This front half of a toy robot's controller case also carries its arms, head and chest. Heights are measured down from the shoulder pins, depths from the joint with the rear half. Shoulder beams pin on at 8 mm depth, 16 and 24 mm either side of centre; chest beams at 33.5 mm depth: ±16 at heights 48.5 and 72.5, and 0 at 40.5. Side panels peg in at 29 mm depth, heights 24.5 and 88.5. All holes are 4.8 mm. The legs leave 56 mm of width. Inside go a 29.6 × 57 × 45 mm cell holder, centred at height 81.5 and 0.9 mm ahead of the joint, and a 50 × 44.6 mm board, centred at height 29.2, with its front face 8.4 mm behind the joint. The cells' two 1.2 mm wires need a clip, and a sounder needs openings in the front. The rear half has pilots for 2.2 × 9.5 mm screws at ±22, heights 10.4 and 61. Sloping panels outside need the upper and lower front edges cut back by 4 mm in height and 5 in depth. Lifting brings 10 N; 20,000 a year.

One moulded ABS shell with a 2.4 mm wall does both jobs, case and skeleton. It is 55.9 mm wide, so it slips between the legs.

On top stands a rail, 7.9 mm deep, with seven holes at 8 mm pitch; the shoulder beams use four. Five bosses inside the front take the chest's pins over 7.35 mm. Two slides form the side panels' holes; all else lies along the pull.

The screws are only 9.5 mm long, so deep wells from the front bring their heads to 2 mm below the board. The upper two screws clamp it, and two prongs carry its lower edge. With 1.6 mm of board, 9.5 − 2 − 1.6 = 5.9 mm of thread is left.

Ribs guide the cell holder with 0.2 to 0.4 mm a side. The front edges are chamfered 9 × 12 mm above and 7 × 9 below, clear of the sloping panels. A 1.5 mm lap locates the rear half.

The part in CadQuery (millimetres):

```python
"""Controller front. x runs across, y up with the shoulder pins at y = 205, and z to the rear from the joint."""

import math
import cadquery as cq

PITCH = 8
BEAM = 7.9
HALF = BEAM / 2
HOLE = 4.8
RECESS_D, RECESS = 5.7, 0.6  # counterbore on both faces of the rail
SEAT_D, SEAT = 5.6, 0.55  # counterbore of all other pin holes
GRIP = BEAM - SEAT  # length of a pin boss whose far end is open
LAND = 1.8
FINE_DRAFT = 0.6


def turned(profile):
    """A solid of revolution about z from (radius, z) corners."""
    return cq.Workplane("XZ").polyline(profile).close().revolve(360, (0, 0), (0, 1))


def post(x, y, root, tip, d, draft=FINE_DRAFT):
    """A round boss or core hole along z, d across at its tip and wider at its root."""
    wider = abs(tip - root) * math.tan(math.radians(draft))
    return turned([(0, root), (d / 2 + wider, root), (d / 2, tip), (0, tip)]).translate((x, y, 0))


def slab(x, y, root, tip, corner=0.0, draft=FINE_DRAFT):
    """A rib, pad or pocket along z that spans the ranges x and y at its root and narrows toward its tip."""
    outline = cq.Sketch().rect(abs(x[1] - x[0]), abs(y[1] - y[0]))
    if corner:
        outline = outline.vertices().fillet(corner)
    solid = cq.Workplane("XY").placeSketch(outline).extrude(abs(tip - root), taper=draft)
    if tip < root:
        solid = solid.rotate((0, 0, 0), (1, 0, 0), 180)
    return solid.translate((sum(x) / 2, sum(y) / 2, root))


def pin_hole(length):
    """A pin hole along +z from its mouth, counterbored for the pin's collar and lip."""
    r, big = HOLE / 2, SEAT_D / 2
    return turned([(0, -0.1), (big, -0.1), (big, SEAT), (r, SEAT), (r, length), (0, length)])


def main_hole():
    """A pin hole along the mould's pull, centred on the origin, with draft."""
    r, big, h = HOLE / 2, RECESS_D / 2, HALF
    half = [(r + 0.035, h - RECESS), (big - 0.05, h - RECESS), (big + 0.01, h + 0.1), (0, h + 0.1)]
    return turned([*[(x, -z) for x, z in half[::-1]], (r, 0), *half])


def core_hole():
    """A pin hole along +z that one core forms from its mouth: it has draft, and grips toward its far end."""
    r, big = HOLE / 2, SEAT_D / 2
    wider = (BEAM - LAND - SEAT) * math.tan(math.radians(FINE_DRAFT))
    return turned([(0, -0.1), (big, -0.1), (big, SEAT), (r + wider, SEAT), (r, BEAM - LAND), (r, BEAM), (0, BEAM)])


UNDER = PITCH - HALF  # from the shoulder pins down to the case's top
FLANK_PEGS = (-2 * PITCH, 6 * PITCH)
SHOULDER_Z = 205
SCREW_HOLE = 2.5
SCREW_HEAD_ROOM = 4.7
SCREW_SEAT = 2
BOX_HALF = 27.95
BOX_BOTTOM = 92
BOX_TOP = SHOULDER_Z - UNDER
BOX_FRONT = -33.45
BOX_BACK = 24
BOX_WALL = 2.4
BOX_CHAMFERS, LAP = ((9, 12), (7, 9)), 1.5  # the front's upper and lower edge: how high and how deep
CHEST_Z = 148.5  # the level from which the chest's pin holes are set out
CROSS_Z = (CHEST_Z + PITCH, CHEST_Z - 2 * PITCH)
BOX_FRONT_HOLES = [(x, y) for x in (-16, 16) for y in CROSS_Z] + [(0, CHEST_Z + 2 * PITCH)]
BOX_SIDE_Z, BOX_SIDE_Y = -29, [CROSS_Z[1] + x for x in FLANK_PEGS]
BOX_SCREWS = [(x, y) for x in (-22, 22) for y in (144, 194.6)]
MAIN_BOARD_Y = 175.8
MAIN_BOARD_Z = 8.4
WIRE_CLIP = (8, 178, -14)
HOLDER, HOLDER_Y, HOLDER_Z = (29.6, 57, 45), 123.5, -0.9


def lap_joint(inset, root, tip, draft=0):
    return slab((inset - BOX_HALF, BOX_HALF - inset), (BOX_BOTTOM + inset, BOX_TOP - inset), root, tip, 4 - inset, draft)


def box_body(inset, rounded=0.0):
    """The shell's filled body from the parting to its front, so far inside its skin; the edges round its floor may be rounded."""
    reach = BOX_FRONT + inset
    body = lap_joint(inset, 0, reach, FINE_DRAFT)
    for y, way, (high, deep) in zip((BOX_TOP, BOX_BOTTOM), (-1, 1), BOX_CHAMFERS):
        slope = math.hypot(high, deep)
        cy, cz = y + way * deep / slope * inset, BOX_FRONT + high / slope * inset
        corner = [(cy + way * a, cz + b) for a, b in ((2 * high, -deep), (-high, 2 * deep), (-high, -deep))]
        body = body.cut(cq.Workplane("YZ").polyline(corner).close().extrude(40, both=True))
    if rounded:
        # the floor and both chamfers, without the two creases between them
        body = (
            body.faces()
            .filter(lambda face: face.normalAt().z < -0.5)
            .edges()
            .filter(lambda edge: abs(edge.Center().x) > 1 or edge.Center().z > reach + 1)
            .fillet(rounded)
        )
    return body


def make_controller_front():
    """The shell behind the chest, with pin holes for the chest frame and the side panels, and a rail for the shoulder beams."""
    floor = BOX_FRONT + BOX_WALL - 0.1
    wide, high, deep = HOLDER
    inside = box_body(BOX_WALL / 4).union(lap_joint(BOX_WALL / 4, 0, BOX_BACK))

    shell = box_body(0).cut(box_body(BOX_WALL, rounded=1)).cut(lap_joint(BOX_WALL / 2, 0, -LAP - 0.1))

    for x, y in BOX_FRONT_HOLES:
        shell = shell.union(post(x, y, floor, BOX_FRONT + GRIP, 7.4))
    for x, y in BOX_FRONT_HOLES:
        shell = shell.cut(core_hole().translate((x, y, BOX_FRONT)))

    for side in (1, -1):
        for y in BOX_SIDE_Y:
            hole = pin_hole(6.6).rotate((0, 0, 0), (0, 1, 0), -90 * side)
            shell = shell.union(slab((side * 21.4, side * 27), (y - 3.7, y + 3.7), floor, BOX_SIDE_Z + 3.7))
            shell = shell.cut(hole.translate((side * (BOX_HALF - 0.2), y, BOX_SIDE_Z)))
        for y in (104, 128):  # the cell holder's guides
            shell = shell.union(slab((side * (wide / 2 + 0.15), side * 26.6), (y - 0.9, y + 0.9), floor, -3))
    for y in (106, 143):  # and its seat
        shell = shell.union(slab((-11, 11), (y - 0.7, y + 0.7), floor, HOLDER_Z - deep / 2 - 0.1))

    shelf = HOLDER_Y + high / 2 + 0.1  # above the cell holder; its two prongs carry the board's lower edge
    for side in (1, -1):
        shell = shell.union(slab((side * 5, side * 11.5), (shelf, shelf + 2.9), floor, MAIN_BOARD_Z))

    for x, y in BOX_SCREWS:
        supports = [
            post(x, y, floor, MAIN_BOARD_Z, 6.5, 0.5),
            slab((x, math.copysign(26.6, x)), (y - 2.9, y + 2.9), floor, -LAP - 0.1),
        ]
        if y > MAIN_BOARD_Y:
            supports.append(slab((x - 2.9, x + 2.9), (y, BOX_TOP - 1.3), floor, -LAP - 0.1))
        for solid in supports:
            shell = shell.union(solid.intersect(inside))
        shell = shell.cut(post(x, y, BOX_FRONT, MAIN_BOARD_Z - SCREW_SEAT, SCREW_HEAD_ROOM - 0.2, 0.5))
        shell = shell.cut(cq.Workplane("XY", origin=(x, y, 0)).circle(SCREW_HOLE / 2).extrude(10))

    x, y, tip = WIRE_CLIP
    shell = shell.union(slab((x - 2.6, x + 2.6), (y - 0.9, y + 0.9), floor, tip))
    shell = shell.cut(slab((x - 0.58, x + 0.58), (y - 2, y + 2), tip, tip - 3.6))

    shell = shell.union(slab((-BOX_HALF, BOX_HALF), (BOX_TOP - 0.8, SHOULDER_Z + HALF), 0, -BEAM, 0.6))
    for k in range(-3, 4):
        shell = shell.cut(main_hole().translate((PITCH * k, SHOULDER_Z, -HALF)))

    for x in (-12, -9, -6):  # for the sounder
        shell = shell.cut(cq.Workplane("XY", origin=(x, 184, BOX_FRONT)).circle(0.8).extrude(BOX_WALL))
    return shell


result = make_controller_front()
```
